To park a lifting arm, an air cylinder with 12 mm of stroke pushes a sliding bolt 10 mm into a 14.5 mm hole in the rim of a fixed flange, 62 mm in radius, and the bolt must then stop 660 Nm of torque without being pushed back out. Measured from the flange's axis, the bolt slides in a steel bore of 14 mm from 64 to 112 and passes freely through a 16 mm bore as far as 273; the cylinder's rod meets it at 302 with an M5 stud 10 mm long. Sixty are needed a year, for a dusty hall without regular greasing.

The torque acts on the bolt about 57.5 mm from the axis: 660 / 0.0575 = 11.5 kN. That is 6.5 mm from the mouth of the guiding bore. I add 1.3 mm for the bore's edge giving way, so the bending moment is 11.5 kN x 7.8 mm = 90 Nm. On a 13.8 diameter (258 mm³) this is 350 MPa. S355 would be at its yield point, so the bolt is heat-treated 42CrMo4.

The sides are parallel. A taper would turn part of the torque into a force that drives the bolt out against its cylinder.

The bolt runs from 52 to 302, so it is 250 long. It has 1 mm chamfers and an M5 thread 12 deep for the rod. One diameter throughout lets it be ground centreless, with 0.2 of play in the 14 bore.

CAD program (build123d, mm):

```python
"""Lock plunger. Parallel, so that no torque pushes it out; the lock's load bends its tip with 350 MPa.
The origin is the middle of the tip's face, 52 from the flange's axis; z runs outward, to the cylinder's rod."""

from build123d import *

PITCH = {5: 0.8, 6: 1, 8: 1.25, 10: 1.5, 12: 1.75}
FINE = 1.5  # pitch of nuts, noses and fittings from M14 up
PLUNGER_D = 13.8
PLUNGER_L = 250
Z = Vector(0, 0, 1)
UNDER = (Align.CENTER, Align.CENTER, Align.MAX)


def half_section(*steps, edge=0.5):
    """A turned section through (diameter, z), out along the bottom and up the outside, with its square edges broken; a third number rounds a shoulder."""
    points = [Vector(d / 2, z) for d, z, *_ in steps]
    with BuildSketch(Plane.XZ) as sketch:
        Polygon(*points, align=None)
        for a, b, c, (_, _, *r) in zip(points[-1:] + points, points, points[1:] + points[:1], steps):
            into, out = b - a, c - b
            if r:
                fillet(sketch.vertices().sort_by_distance(b)[0], r[0])
            elif edge and b.X > 4 and into.cross(out).Z > 0 and abs(into.dot(out)) < 1e-6 and min(into.length, out.length) > 2 * edge:
                chamfer(sketch.vertices().sort_by_distance(b)[0], edge)
    return sketch.sketch


def ring_section(bore, d, z0, z1, edge=0):
    return half_section((bore, z0), (d, z0), (d, z1), (bore, z1), edge=edge)


def drill(d, depth, face, *spots):
    """Holes that enter at the spots, from the side that 'face' points to."""
    with Locations(*[Plane(spot, z_dir=face) for spot in spots]):
        Cylinder(d / 2, depth, align=UNDER, mode=Mode.SUBTRACT)


def tap(d, depth, face, *spots, pitch=None):
    """Blind threads; the core hole runs on for three pitches."""
    pitch = pitch or PITCH.get(d, FINE)
    drill(d, depth, face, *spots)
    drill(round(d - pitch, 1), depth + 3 * pitch, face, *spots)


with BuildPart() as part:
    revolve(ring_section(0, PLUNGER_D, 0, PLUNGER_L, 1), Axis.Z)
    tap(5, 12, Z, (0, 0, PLUNGER_L))

result = part.part
```
